We need a joint between the leg and the skid of a 3 kg drone, 600 a year. The leg is an aluminium tube 22 mm in diameter with a 1 mm wall; the skid is a 12 mm tube that runs straight through the joint at right angles to it. Taking the skid's axis as datum, the leg's tube ends 13 mm above it, and has a cross hole for a 3 mm spring pin at 23 mm. In a bad landing one end of the skid, 145 mm from the joint, takes 90 N upward and 45 N to either side; as the leg leans 15°, that bends the joint with up to 14 N m and twists the leg with up to 10 N m. It stands in wet grass and dust.

Two crossing sockets in one light piece are slow to mill but simple to mould, and 600 a year over several years can carry a plain tool. PA6 with 30% glass is stiff enough and does not corrode.

The sockets' walls are 1.7 to 1.9 mm thick. The leg's socket is 22.2 mm at its shoulder and 21 mm deep; the skid's is 12.2 mm at its middle and 34 mm long. The 0.2 mm leaves room for adhesive. Each bore widens by 0.5° toward its mouth, so the cores draw out.

Between the sockets the body is a hollow cone, cored to avoid a thick lump that would sink. At its neck, 8 mm above the skid's axis, 14 N m gives about 18 MPa. The twist puts only 0.6 MPa on the leg's bond. A 3 mm pin backs up that bond; its hole is drilled after moulding, which saves a slide. A 1 mm blend softens the corner where cone and skid socket meet.

The part in FreeCAD (millimetres):

```python
"""Tee."""

import math
import FreeCAD as App
import Part
from FreeCAD import Vector

LEAD_IN = 0.5
PLAY = 0.1  # all round each tube, for the adhesive
STRUT_D = 22
SKID_D = 12
TEE_WALL, TEE_TOP, TEE_SEAT, TEE_HALF = 2, 34, 13, 17
TEE_PIN_Z = 23
TEE_PIN_D = 3
TEE_STRUT_BORE, TEE_SKID_BORE = STRUT_D + 2 * PLAY, SKID_D + 2 * PLAY  # room for the bond
TEE_DRAFT, TEE_BLEND = 0.5, 1


def turned(points):
    """A solid of revolution about z, from the (radius, z) corners of its profile."""
    corners = [Vector(r, 0, z) for r, z in points]
    profile = Part.Face(Part.makePolygon(corners + corners[:1]))
    return profile.revolve(Vector(0, 0, 0), Vector(0, 0, 1), 360)


def tee_outside():
    """A tee before it is hollowed. The origin is on the skid's axis; the strut stands along z."""
    strut, skid = STRUT_D / 2 + TEE_WALL, SKID_D / 2 + TEE_WALL
    tee = turned([(0, 1), (skid - LEAD_IN, 1), (strut, TEE_SEAT - 1), (strut, TEE_TOP), (0, TEE_TOP)])
    tee = tee.fuse(Part.makeCylinder(skid, 2 * TEE_HALF, Vector(0, TEE_HALF, 0), Vector(0, -1, 0))).removeSplitter()
    return tee.makeFillet(TEE_BLEND, [e for e in tee.Edges if isinstance(e.Curve, Part.BSplineCurve)])


def tee_socket():
    """The room for the strut, with its shoulder and the cored cone below."""
    bore = TEE_STRUT_BORE / 2
    mouth = bore + (TEE_TOP - TEE_SEAT) * math.tan(math.radians(TEE_DRAFT))
    return turned([(0, 0), (SKID_D / 2 - 1, 0), (bore - 1.5, TEE_SEAT), (bore, TEE_SEAT), (mouth, TEE_TOP - LEAD_IN), (mouth + LEAD_IN, TEE_TOP), (0, TEE_TOP)])


def tee_bore():
    """Half of the room for the skid, which widens from the middle toward z."""
    middle = TEE_SKID_BORE / 2
    return Part.makeCone(middle, middle + TEE_HALF * math.tan(math.radians(TEE_DRAFT)), TEE_HALF)


outside, socket, bore = tee_outside(), tee_socket(), tee_bore()
tee = outside.cut(socket)
for angle in (90, -90):
    tee = tee.cut(bore.rotated(Vector(0, 0, 0), Vector(1, 0, 0), angle))
tee = tee.cut(Part.makeCylinder(TEE_PIN_D / 2, 2 * STRUT_D, Vector(-STRUT_D, 0, TEE_PIN_Z), Vector(1, 0, 0)))

result = tee.removeSplitter()
Part.show(result)
```
